This cover closes a robot vacuum's dust bin, holds its felt filter and leads the filtered air back to the fan. Zero is the felt's upper face, with the origin at the centre of the dust chamber. The bin's rim is T-shaped: 144 x 44 mm, plus a clean-air room 56 wide that runs back to y = -55.4. A 1.5 mm wall at y = -21.25 divides them. The rim lies at -0.9, under 1 mm felt that must be pressed all round. Two bin ears, 11 wide, stick out at the ends at y = 0. Dirty air rises from a 44 x 7.5 duct at y = 12. The surrounding well leaves 1.85 mm outside the rim, and the lid's underside is at 5.8. Foam seals under the bin push it up with about 2 N, centred near y = -7, and the lid's two side tabs snap in beyond the bin's ends, at y = -16. Suction is 300 Pa at 1.6 l/s, and the owner must not be able to fit it wrongly. 200,000 a year.

There are only 5.8 mm between felt and lid, so the cover is a shallow ABS hood: 4.2 mm of air space under a 1.2 mm roof. Air crosses the dividing wall through about 195 mm², at 1.6 l/s / 195 mm² = 8 m/s, which is the price of the low height.

The hood follows the T-shaped rim, so it fits one way only. An apron 3.9 mm deep slips over the rim with 0.15 mm of play and is notched for the ears. The felt's border, squeezed between hood and rim, is the gasket.

Suction pulls the felt upward, so four ribs back it. Six short ribs across the dividing wall press the felt down there and still let air pass between them. Over the duct a closed cell draws no air, so the incoming jet meets a baffle and drops its dirt. Two pads 0.4 mm high meet the lid, which keeps the hood down. All of it draws in one direction.

The model, in CadQuery:

```python
"""Filter frame."""

import math
import cadquery as cq

THIN = 1.5
DRAFT, CORE_DRAFT = 1, 0.6
HEIGHT = 60
LID_T = 1.8
DECK_Z = HEIGHT - LID_T
RIB_T = 1.1
MOUTH_Y = 28
BIN_Y, BIN_W, BIN_D, BIN_CORNER, BIN_TOP = 16, 144, 44, 9, 51.5  # 150 ml
SPOUT_W, SPOUT_END = 56, -39.4
EAR_W = 11
RISER_TOP = (44, 7.5, 2)
FILTER_FITTED = 0.9
FILTER_Z = BIN_TOP + FILTER_FITTED
PLENUM_H, ROOF_T, APRON_H, APRON_PLAY = 4.2, 1.2, 3.9, 0.15


def lean(height, draft=DRAFT):
    return abs(height) * math.tan(math.radians(draft))


def rim_outline(grow=0):
    """The rim of the bin, round dust chamber and spout."""
    x, side, neck, rear = BIN_W / 2 + grow, BIN_D / 2 + grow, SPOUT_W / 2 + grow, SPOUT_END - BIN_Y - grow
    right = [(neck, rear), (neck, -side), (x, -side), (x, side)]
    points = right + [(-a, b) for a, b in right[::-1]]
    return (
        cq.Sketch()
        .face(cq.Wire.makePolygon([cq.Vector(a, b, 0) for a, b in points], close=True))
        .vertices("not(<X or >X or <Y)")
        .fillet(1.5)
        .reset()
        .vertices("<X or >X or <Y")
        .fillet(BIN_CORNER + grow)
        .reset()
    )


def prism(outline, z0, z1, draft=DRAFT, y=0):
    """Extrudes an outline from z0 to z1; its draft narrows it toward z1."""
    return cq.Workplane("XY", origin=(0, y, z0)).placeSketch(outline).extrude(z1 - z0, taper=draft)


def make_filter_frame():
    """A closed hood that leads the air from the felt to the spout; its outline fits the bin one way only."""
    top, apron, slot = PLENUM_H + ROOF_T, APRON_PLAY + ROOF_T, MOUTH_Y - BIN_Y
    frame = (
        prism(rim_outline(), ROOF_T, top)
        .union(prism(rim_outline(apron), 0, ROOF_T, 0))
        .cut(prism(rim_outline(-THIN), 0, PLENUM_H))
    )

    # The apron that fits over the bin's rim, notched for its ears
    skirt = (
        prism(rim_outline(apron), 0, -APRON_H)
        .cut(prism(rim_outline(APRON_PLAY + lean(APRON_H)), -APRON_H, 0))
        .cut(prism(cq.Sketch().rect(2 * BIN_W, EAR_W + 0.8), -APRON_H, 0))
    )
    frame = frame.union(skirt)

    # A shut cell over the riser, which draws no air and so serves as a baffle
    w, d = RISER_TOP[0] + 4, BIN_D / 2 - slot + RISER_TOP[1] / 2 + 1
    flare = 2 * lean(PLENUM_H, CORE_DRAFT)
    hollow = (
        cq.Workplane("XY", origin=(0, (BIN_D + 1 - d) / 2, 0))
        .rect(w - 0.2 + flare, d + 2 + flare)
        .workplane(offset=PLENUM_H)
        .rect(w - 0.2, d + 2)
        .loft()
    )
    cell = prism(
        cq.Sketch().rect(w + 2 * RIB_T, d + RIB_T), PLENUM_H, 0, CORE_DRAFT, y=(BIN_D - 1 - d - RIB_T) / 2
    ).cut(hollow)
    frame = frame.union(cell)

    # Ribs that back the felt, and a comb that presses it on the wall between dust chamber and spout
    ribs = cq.Sketch().rarray(BIN_W - 46, BIN_D / 3, 2, 2).rect(30, RIB_T).reset()
    comb = cq.Sketch().rarray(8, 1, 6, 1).rect(RIB_T, 9).reset()
    frame = frame.union(prism(ribs, PLENUM_H, 0, CORE_DRAFT))
    frame = frame.union(prism(comb, PLENUM_H, 0, CORE_DRAFT, y=THIN / 2 - BIN_D / 2))

    # Pads that the lid bears on, close to its side tabs and in line with the push of the foam seals under the bin
    pads = cq.Sketch().rarray(BIN_W - 10, 1, 2, 1).rect(2, 12).reset().vertices().fillet(0.6).reset()
    return frame.union(prism(pads, top, DECK_Z - FILTER_Z, 10, y=-6.5))


result = make_filter_frame()
```
